5,000 fixed nuts a year are wanted for the hand drive of a chemical valve, each taking the M12 × 1 thread of a PEEK spindle that pushes up on it with 540 N and turns with up to 1.5 N m. The nut goes up from below into a PVDF bonnet: above a downward-facing shoulder there is an 18 mm bore, 8 mm long and opened to 18.8 mm at its mouth, and below the shoulder two pairs of ribs stand 19.2 mm apart in a hollow 28.6 mm wide. Two legs 4.3 mm under the shoulder are there to catch the nut, and the spindle's 15.5 mm collar comes up between them and stops against its underside.

The thrust is upward, so I put a flange at the bottom and let the shoulder carry it; the press fit only holds the piece in place. The flange is 24 mm round with flats 19 mm apart, which fit between the ribs and stop it turning. About 125 mm² bears on the shoulder, or 4.3 MPa. At 4 mm thick it ends 0.3 mm above the legs, so it cannot drop, and its underside gives the collar a flat stop.

The barrel is 18.1 mm in the 18 mm bore, with a 0.5 mm chamfer to start it. Total length is 12 mm, one thread diameter, and the wall outside the thread is 3 mm.

PVDF runs well against PEEK and matches the bonnet's expansion. It is turned and tapped from rod, then the flats are milled, so the thread is true to the barrel.

CAD program (CadQuery, mm):

```python
"""Sleeve."""

import cadquery as cq

TOWER_D = 24
TOWER_AF = 19
PRESS = 0.1
DRIVE_D = 12
SLEEVE_D, SLEEVE_H, SLEEVE_FLANGE = 18, 12, 4

flange = (
    cq.Workplane("XY")
    .circle(TOWER_D / 2)
    .extrude(SLEEVE_FLANGE)
    .intersect(cq.Workplane("XY").rect(TOWER_AF, 2 * TOWER_D).extrude(SLEEVE_FLANGE))
)

sleeve = (
    flange
    .union(cq.Workplane("XY").circle((SLEEVE_D + PRESS) / 2).extrude(SLEEVE_H))
    .faces(">Z")
    .edges()
    .chamfer(0.5)
    .faces(">Z")
    .workplane()
    .hole(DRIVE_D)
)

result = sleeve
```
